Left outer wall of a medium voltage ring main unit. It closes the cable and drive rooms and helps to carry the gas tank. x runs inward from its outer face, y back from the front covers' face, z up from the floor.

- Stands on the plinth at z 275 (bolt holes Ø9 at x 26, y 450 and 670) and ends at z 1630.
- Covers end at y 20. M4 screw points: x 15, z 1241.5; x 13, z 1282.5 and 1614.
- The rear panel's inner face is at y 748.
- Floor pan at z 275, cable rail at z 420, shelf and top plate with upper faces at z 1269 and 1630.
- The back wall (y 380) and a rear rail (y 732), both up to z 740, bring up to half the tank's weight, an estimated 1.6 kN.
- The tank's side lies at x 6. A 5 mm sealing strip between must be squeezed.
- An earth pin Ø14 passes at y 90, z 348.
- An M4 bond screw with a nut goes through the wall at y 120, z 952.
- A tool holder with M6 threads sits outside at y 98 and 162, z 1205.
- 300 a year.

The wall has to join many sheet parts at exact places, so I cut it by laser from 2 mm galvanised steel, bend it and powder coat it. All holes then come from one cut.

The front flange, 26 mm wide, starts at y 20 and takes the standoffs for cover and fascia. The rear flange ends at y 748, where the panel is riveted on. A foot 44 mm wide and 280 mm long is bent inward over the two plinth bolts. It starts at y 420, behind the back wall.

The tank's share comes in through five rivets, three from the back wall and two from the rail. Even if three carry it all, that is 1600 / 3 = 533 N each, or 533 / (4.8 × 2) = 56 MPa on the edge of the hole.

With 2 mm sheet, 4 mm remain beside the tank, which squeezes the 5 mm strip by 1 mm. The earth pin has a 15 mm hole, 0.5 mm clear all round. The bond screw has a 4.5 mm hole. The sheet under its head and nut must be masked before coating, because powder insulates.

The part in build123d (millimetres):

```python
"""Left wall."""

from build123d import *

DEPTH = 750
PLINTH_H = 275
TOP = 1630
SPLIT = (1269, 1269, 951)  # seam between cable cover and fascia
WALL_BOLTS = [(26, 450), (26, 670)]
T = 2
POST_Y = 20  # the posts stand behind covers and fascias
POST_W = 26
RIVET_HOLE = 4.9
CLINCH_D = 7.1
RIVET_EDGE = 14
REAR_RIVET_Z = range(310, TOP, 320)
BEARER_RIVETS = [(396, 320), (396, 510), (396, 700), (705, 682), (705, 718)]  # carry the tank
BOND_AT = (120, 952)
HOOK_Y = 130
HOOK_SCREWS = [(HOOK_Y + dy, 1205) for dy in (-32, 32)]
EARTH_Z = 348
EARTH_STUD_Y = 90
EARTH_PIN_D = 14
COVER_SCREW_EDGE, COVER_SCREW_Z = 15, (1241.5, 1241.5, 921)
FASCIA_SCREW_EDGE = 13
FASCIA_SCREW_Z = ((1282.5, 1614), (1282.5, 1614), (964, 1282.5, 1614))
CABLE_Y = 251
CLEAT_Z = 420
CLEAT_BACK = 28
CT_Z = 530
CT_BACK = 55


def wall_rivets(bay):
    """Where pan, rails, shelf and top plate of a bay are riveted to its walls: y, z."""
    rails = [(CLEAT_BACK, CLEAT_Z), (CT_BACK, CT_Z)][:2 if bay == 2 else 1]
    return [*[(y, PLINTH_H + 18) for y in (70, 330)], *[(CABLE_Y + back + dy, z) for back, z in rails for dy in (20, 38)],
            *[(y, z - 16) for z in (SPLIT[bay], TOP) for y in (70, 195)]]


CUT = Mode.SUBTRACT


def strip(path, t, r=None):
    """A band of thickness t along a middle line, bent to the inside radius r (one thickness if left out)."""
    with BuildSketch() as band:
        with BuildLine():
            FilletPolyline(*path, radius=(r or t) + t / 2)
        trace(line_width=t)
    return band.sketch


def block(x0, x1, y0, y1, z0, z1, mode=Mode.ADD):
    with Locations(((x0 + x1) / 2, (y0 + y1) / 2, (z0 + z1) / 2)):
        Box(abs(x1 - x0), abs(y1 - y0), abs(z1 - z0), mode=mode)


def drill(axis, d, points, reach=10):
    """Holes along an axis, reaching so far to both sides of each point."""
    with Locations(*points):
        Cylinder(d / 2, 2 * reach, rotation={"X": (0, 90, 0), "Y": (90, 0, 0), "Z": (0, 0, 0)}[axis], mode=CUT)


def fold(axis, path, t, start, end, r=None):
    """Bent sheet that runs along an axis; path is its middle line in the other two coordinates."""
    plane, way = {"X": (Plane.YZ.offset(start), (1, 0, 0)), "Y": (Plane.XZ.offset(-start), (0, 1, 0)), "Z": (Plane.XY.offset(start), (0, 0, 1))}[axis]
    extrude(plane.location * strip(path, t, r), end - start, dir=way)


def post_holes(bays):
    """For the standoffs on which fascias and covers are screwed."""
    drill("Y", CLINCH_D, {(x, POST_Y, z) for bay in bays for x, z in [(COVER_SCREW_EDGE, COVER_SCREW_Z[bay]), *[(FASCIA_SCREW_EDGE, z) for z in FASCIA_SCREW_Z[bay]]]})


def side_wall(bay):
    front, rear, h = POST_Y + T / 2, DEPTH - 1.5 * T, T / 2
    with BuildPart() as wall:
        fold("Z", [(POST_W, front), (h, front), (h, rear), (POST_W, rear)], T, PLINTH_H, TOP)
        block(0, T, 420 - T, 700 + T, PLINTH_H, PLINTH_H + 2 * T, CUT)
        fold("Y", [(h, PLINTH_H + 10), (h, PLINTH_H + h), (44, PLINTH_H + h)], T, 420, 700)  # foot
        drill("Z", 9, [(x, y, PLINTH_H) for x, y in WALL_BOLTS])
        drill("X", RIVET_HOLE, [(0, y, z) for y, z in wall_rivets(bay) + BEARER_RIVETS])
        drill("Y", RIVET_HOLE, [(RIVET_EDGE, rear, z) for z in REAR_RIVET_Z])
        post_holes([bay])
    return wall.part


with BuildPart() as wall:
    add(side_wall(0))
    drill("X", EARTH_PIN_D + 1, [(0, EARTH_STUD_Y, EARTH_Z)])
    drill("X", 6.6, [(0, y, z) for y, z in HOOK_SCREWS])
    drill("X", 4.5, [(0, *BOND_AT)])

result = wall.part
```
